A 40 mm piston with a rubber packing and a plastic guide ring runs in this tube, about a million strokes of 51 mm a year. Below the piston is air at up to 7 bar; above it is oil that peaks at 35 bar.

Origin: the tube's lower end, on its axis. It stands between two flat shoulders 118 mm apart. From each a spigot of 39.94 mm reaches 10 mm inside, with an O-ring 5.5 mm from the shoulder. The shoulders clamp the tube endwise with up to 9.5 kN, and that force depends on its length, so hold it within 0.02 mm. The lower shoulder is 45 mm across.

Tie rods pass 25.8 mm from the axis at their nearest side. A reed switch outside has to sense a magnet in the piston. Expect to make 800 a year.

The switch rules out ordinary steel. Honed and anodised cylinder barrel in 6063-T6 comes with the bore a packing needs, so we only saw it, face it to 118 mm and chamfer the ends.

I take 45 mm outside, which matches the lower shoulder and clears the rods by 3.3 mm. The 2.5 mm wall sees 3.5 × 40 / (2 × 2.5) = 28 MPa at the oil's peak.

Each end of the bore opens to 41.2 mm over 1.5 mm, so that the O-rings and the piston packing slide in without being cut. This makes the ends the weakest place for the clamping: 9,500 N on 257 mm² is 37 MPa, still far from yield. The lead-ins stop well short of the O-rings at 5.5 mm, which seal on the full bore.

The part in OpenSCAD (millimetres):

```openscad
// Cylinder tube.

$fn = 96;

seal_ramp = 0.6;  // lead-in that a seal passes
seal_ramp_l = 1.5;
bore = 40;
tube_d = 45;
tube_l = 118;
tube_inside = [
    [bore + 2 * seal_ramp, 0],
    [bore, seal_ramp_l],
    [bore, tube_l - seal_ramp_l],
    [bore + 2 * seal_ramp, tube_l]
];

// outside and inside are lists of [diameter, z], from the bottom up
module half_section(outside, inside) {
    polygon([
        for (p = outside) [p[0] / 2, p[1]],
        for (i = [len(inside) - 1 : -1 : 0]) [inside[i][0] / 2, inside[i][1]]
    ]);
}

rotate_extrude()
    half_section([[tube_d, 0], [tube_d, tube_l]], tube_inside);
```
